Please design the ring at each corner of a trolley's wire shelf. It joins the shelf's edge wires to the leg by sitting on a tapered plastic sleeve clipped round that leg.

Take the sleeve's top as datum. The sleeve is 28.44 mm across there, widens downward at 1.5 degrees a side and is 43 mm tall. Load must pull the ring tighter, and the ring mustn't reach the sleeve's lower end. The leg inside is 25.4 mm across, and the ring has to slide along it with the sleeve removed.

Four 7 mm steel wires are welded to the outside, their axes 11 mm off the leg's axis. Two run lengthwise, 5.5 and 32.7 mm below the datum. Two run crosswise, 9.3 and 32.7 mm below. Their ends are cut to suit your ring.

Each corner carries 173 N downward and up to 85 Nm when the trolley is pushed against its brakes. Kitchens are damp. Quantity: 48,000 a year.

The ring has to match the sleeve's taper and weld to steel wire, so it is S235 turned from tube. Both tapers are cut in one chucking, wide end out, and the ring is then parted off. It is chrome plated with the shelf after welding.

The bore is 28.4 mm at the top, 0.04 mm under the sleeve, so a tap seats it tight. It also clears the bare leg by 3 mm. At 40 mm tall the ring covers the lowest wires, which reach down to 36 mm, and leaves 3 mm of sleeve showing below.

The wall is an even 2 mm. If friction gave no help at all, 173 N on the 1.5 degree slope would spread the ring with 6.6 kN, only 13 MPa of hoop stress. The 85 Nm acts as a couple of about 3.2 kN at each end, roughly 60 MPa in the ring's sides.

Three edges have 0.3 mm chamfers. The parted inner edge is only tumbled.

The part in FreeCAD (millimetres):

```python
"""Collar."""

from math import cos, radians, sin, tan

import FreeCAD as App
import Part
from FreeCAD import Vector

TAPER = 1.5  # degrees a side, self-locking
COLLAR_H, COLLAR_WALL, EDGE = 40, 2, 0.3
COLLAR_BORE = 28.4  # at the narrow end


def taper_r(z):
    """Radius of the collar's bore at height z."""
    return COLLAR_BORE / 2 - z * tan(radians(TAPER))


top, bottom = taper_r(0), taper_r(-COLLAR_H)

# chamfer leg along the tapered sides
edge_x, edge_z = EDGE * sin(radians(TAPER)), EDGE * cos(radians(TAPER))

wall = Part.makePolygon(
    [
        Vector(top, 0, 0),  # the parted inner edge is only tumbled
        Vector(bottom - edge_x, 0, -COLLAR_H + edge_z),
        Vector(bottom + EDGE, 0, -COLLAR_H),
        Vector(bottom + COLLAR_WALL - EDGE, 0, -COLLAR_H),
        Vector(bottom + COLLAR_WALL - edge_x, 0, -COLLAR_H + edge_z),
        Vector(top + COLLAR_WALL + edge_x, 0, -edge_z),
        Vector(top + COLLAR_WALL - EDGE, 0, 0),
        Vector(top, 0, 0),
    ]
)
collar = Part.Face(wall).revolve(Vector(0, 0, 0), Vector(0, 0, 1), 360)

result = collar
Part.show(result)
```
